A clear spoked cap for a toy's show wheel. It hides the head of the axle and goes in last, pushed in by thumb. After that it must stay: loose, it is a small part, so it has to hold against a 90 N pull.

Measure depth from the wheel ring's outer face.
- The ring's seat is 27.34 mm in diameter, with a shelf at depth 4.0.
- Four openings, evenly spaced and 4.4 mm wide, pass through the shelf at the seat's edge. Behind each is a tab that ends at depth 8.2. The openings reach 13.8 mm from the axis.
- The axle's head is 5.4 mm across and comes up to depth 2.6. It stands still while ring and cap turn.
- Round the head the ring has a collar, 12.6 mm across inside and 15 mm outside, which also comes up to depth 2.6.
- The leg's wall is at depth 13.

It may stand 2 mm proud of the ring. 800,000 a year.

A snap fit suits a cap that is pushed in last and never taken out. It is moulded in clear ABS, which bends enough for that.

Four fingers, 3 mm wide, run down through the openings and end in 0.5 mm barbs with a square back. They hook behind the tabs with 0.15 mm to spare and overlap them by nearly 0.4. On the way in each finger bends by about 0.53 mm over 5.75 mm of length. At 1 mm thick that is roughly 2.4% strain, once, which has to be tried in the clear grade. A 90 N pull puts 22 N on each finger, about 10 MPa in tension. But the tab bears on the barb 0.5 to 0.7 mm outside the finger's middle, and that adds 33 to 47 MPa of bending where the finger is 2.8 mm wide and 0.83 mm thick. The sum, 43 to 57 MPa, is around the yield of clear ABS, some 45 MPa, so fingers 3 mm wide have no margin. Before the cap is made they must be widened to 3.8 mm, which still passes the openings and brings the stress down to 34 to 44 MPa. That is still close, so moulded caps have to be pulled to 90 N.

The rim is 27.4 mm at its foot, a light press, so the cap doesn't rattle. Ten forked spokes, 1.8 mm thick, join it to a faceted dome that stands 1.7 mm proud. The dome is hollow behind. That keeps it from sinking and leaves more than 2 mm above the axle's head. Round the hollow, the underside clears the ring's collar by 0.1 mm.

CAD program (build123d, mm):

```python
"""Wheel hub. Clear lattice of ten forked spokes round a faceted dome. Axis z, pointing outward, with the wheel ring's outer face at z = 0: depth d is z = -d."""

import math
from build123d import *

DRAFT, FIT_DRAFT = 1.0, 0.55
HUB_D = 27.4
HUB_SEAT = 4
HUB_FINGERS, FINGER_W, FINGER_ROOT_Z, HUB_BARB_Z, HUB_BARB = [72 + 90 * k for k in range(4)], 3, -2.6, -8.2, 0.5  # they snap behind tabs of the ring


def polar(centre, radius, angle):
    return centre[0] + radius * math.cos(math.radians(angle)), centre[1] + radius * math.sin(math.radians(angle))


ARC = "arc"


def plan(u, v, h):
    return Vector(u, v, h)


def oblong(u0, u1, v0, v1, radius=0):
    return [(u, v, radius) for u, v in ((u0, v0), (u1, v0), (u1, v1), (u0, v1))]


def polygon(centre, radius, sides, start=0):
    return [polar(centre, radius, start + 360 * k / sides) for k in range(sides)]


def arc_centre(a, m, b):
    p, q = m - a, b - a
    n = p.cross(q)
    return a + (n.cross(p) * q.dot(q) + q.cross(n) * p.dot(p)) / (2 * n.dot(n)), n.normalized()


def stretches(outline, inset=0.0):
    """The lines and arcs of an outline as [start, point on the arc or None], moved inward by inset."""
    out, flat = [], [Vector(p[0], p[1]) for p in outline]
    for k, p in enumerate(outline):
        if p[2:] == (ARC,):
            out[-1][1] = flat[k]
        elif p[2:] and p[2]:
            back, on = (flat[k - 1] - flat[k]).normalized(), (flat[(k + 1) % len(flat)] - flat[k]).normalized()
            half, radius = math.acos(back.dot(on)) / 2, p[2]
            out.append([flat[k] + back * radius / math.tan(half), flat[k] + (back + on).normalized() * radius * (1 / math.sin(half) - 1)])
            out.append([flat[k] + on * radius / math.tan(half), None])
        else:
            out.append([flat[k], None])
    if not inset:
        return out
    up = Vector(0, 0, math.copysign(1, sum(a.cross(b).Z for a, b in zip(flat, flat[1:] + flat[:1]))))
    normals = []
    for (a, m), (b, _) in zip(out, out[1:] + out[:1]):
        centre, axis = arc_centre(a, m, b) if m is not None else (None, None)
        normals.append([up.cross(b - a if m is None else axis.cross(p - centre)).normalized() for p in (a, a if m is None else m, b)])
    return [[a + (normals[k - 1][2] + normals[k][0]) * inset / (1 + normals[k - 1][2].dot(normals[k][0])),
             None if m is None else m + normals[k][1] * inset] for k, (a, m) in enumerate(out)]


def level(view, outline, h, inset=0.0):
    """An outline laid in a view at height h, which may be a function of u and v."""
    spot = lambda p: None if p is None else view(p.X, p.Y, h(p.X, p.Y) if callable(h) else h)
    ring = [(spot(a), spot(m)) for a, m in stretches(outline, inset)]
    return [(a, m, b) for (a, m), (b, _) in zip(ring, ring[1:] + ring[:1])]


def edge(a, m, b):
    return Edge.make_line(a, b) if m is None else Edge.make_three_point_arc(a, m, b)


def poles(a, m, b):
    """A line or arc as three weighted poles."""
    if m is None:
        return [a, (a + b) / 2, b], [1, 1, 1]
    centre, middle = arc_centre(a, m, b)[0], (a + b) / 2
    weight = (middle - centre).length / (a - centre).length
    return [a, centre + (middle - centre) / weight ** 2, b], [1, weight, 1]


def band(low, high):
    """The face between two stretches: a plane, cylinder or cone wherever it can be one."""
    (a, m, b), (c, n, d) = low, high
    if m is None and n is None and abs((b - a).cross(c - a).normalized().dot(d - a)) < 1e-7:
        return Face(Wire.make_polygon([a, b, d, c]))
    if m is not None and n is not None:
        (centre, axis), (other, _) = arc_centre(a, m, b), arc_centre(c, n, d)
        if ((c - a) - (d - b)).length + ((c - a) - (n - m)).length < 1e-7:
            return Face.extrude(edge(a, m, b), c - a)
        if (other - centre).cross(axis).length + abs((a - centre).cross(axis).dot(c - centre)) + abs((b - centre).cross(axis).dot(d - centre)) < 1e-6:
            turn = math.degrees(math.atan2((a - centre).cross(b - centre).dot(axis), (a - centre).dot(b - centre))) % 360
            return Face.revolve(Edge.make_line(a, c), turn, Axis(centre, axis))
    return Face.make_surface_from_curves(edge(*low), edge(*high))


def lofted(*levels, blend=()):
    """A solid through levels. A level whose index is in blend is the corner that a round cuts off between its neighbours."""
    faces, k = [Face(Wire([edge(*s) for s in end])) for end in (levels[0], levels[-1])], 0
    while k < len(levels) - 1:
        if k + 1 in blend:
            for three in zip(*levels[k:k + 3]):
                points, weights = zip(*(poles(*s) for s in three))
                faces.append(Face.make_bezier_surface(list(points), list(weights)))
        else:
            faces += [band(*pair) for pair in zip(levels[k], levels[k + 1])]
        k += 2 if k + 1 in blend else 1
    return Solid(Shell(faces))


def pad(view, outline, h0, h1, draft=DRAFT, bevel=0.0, inset=0.0):
    """An outline drawn from h0 to h1, narrowing by the draft, with a bevel at h1."""
    knee = h1 - math.copysign(bevel, h1 - h0)
    lean = inset + abs(knee - h0) * math.tan(math.radians(draft))
    return lofted(level(view, outline, h0, inset), level(view, outline, knee, lean), *([level(view, outline, h1, lean + bevel)] if bevel else []))


def turning(view, at, profile):
    """A round feature at (u, v) from its (diameter, h) steps."""
    origin, axis = view(*at, 0), view(0, 0, 1)
    corners = [(0, profile[0][1]), *profile, (0, profile[-1][1])]
    return Solid.revolve(Face(Wire.make_polygon([view(at[0] + d / 2, at[1], h) for d, h in corners])), 360, Axis(origin, axis))


def post(view, at, d, h0, h1, draft=DRAFT, bevel=0.0):
    """A round boss, peg or hole of diameter d at h0, narrowing by the draft toward h1."""
    knee = h1 - math.copysign(bevel, h1 - h0)
    tip = d - 2 * abs(knee - h0) * math.tan(math.radians(draft))
    return turning(view, at, [(d, h0), (tip, knee), *([(tip - 2 * bevel, h1)] if bevel else [])])


def widened(d, length):
    """The diameter of a drafted fit, so far from where it is d."""
    return d + 2 * length * math.tan(math.radians(FIT_DRAFT))


def join(*solids):
    add(list(solids))


def cut(*solids):
    add(list(solids), mode=Mode.SUBTRACT)


spokes, dome = 10, [(7.2, -1), (6.4, 0.2), (4.4, 1.2), (1.8, 1.7)]
catch = HUB_BARB_Z - 0.15
barbed = turning(plan, (0, 0), [(HUB_D - 0.4, catch - 1.6), (HUB_D + 2 * HUB_BARB, catch - 0.3), (HUB_D + 2 * HUB_BARB, catch), (HUB_D + 0.1, catch), (HUB_D - 0.02, FINGER_ROOT_Z)])
finger = (barbed - turning(plan, (0, 0), [(HUB_D - 1.3, -11), (HUB_D - 2.1, FINGER_ROOT_Z)])) & pad(plan, oblong(11, 16, -FINGER_W / 2, FINGER_W / 2), FINGER_ROOT_Z, -11)
with BuildPart() as part:
    with BuildSketch(Plane.XY.offset(-2.5)):
        Circle(HUB_D / 2 - 0.6)
        Circle(HUB_D / 2 - 1.2, mode=Mode.SUBTRACT)
        Circle(8.2)
        with PolarLocations(0, spokes):
            Polygon((7.8, -1.1), (12.7, -3.3), (12.9, -2.1), (9.6, -0.4), (9.6, 0.4), (12.9, 2.1), (12.7, 3.3), (7.8, 1.1), align=None)
    extrude(amount=1.8)
    join(turning(plan, (0, 0), [(HUB_D - 0.6, -HUB_SEAT), (HUB_D, 0.3 - HUB_SEAT), (widened(HUB_D, -3.2), -0.6)]) - post(plan, (0, 0), HUB_D - 2.1, -5, 0, FIT_DRAFT),
         lofted(*[level(plan, polygon((0, 0), radius, 2 * spokes), z) for radius, z in dome]))
    cut(*[pad(plan, oblong(12, 14.5, -FINGER_W / 2 - 0.8, FINGER_W / 2 + 0.8), -4.5, FINGER_ROOT_Z).rotate(Axis.Z, a) for a in HUB_FINGERS])
    join(*[finger.rotate(Axis.Z, a) for a in HUB_FINGERS])
    cut(lofted(*[level(plan, polygon((0, 0), radius, spokes), z) for radius, z in ((6, -2.6), (4.9, -0.8), (1.6, 0.3))]))

result = part.part
```
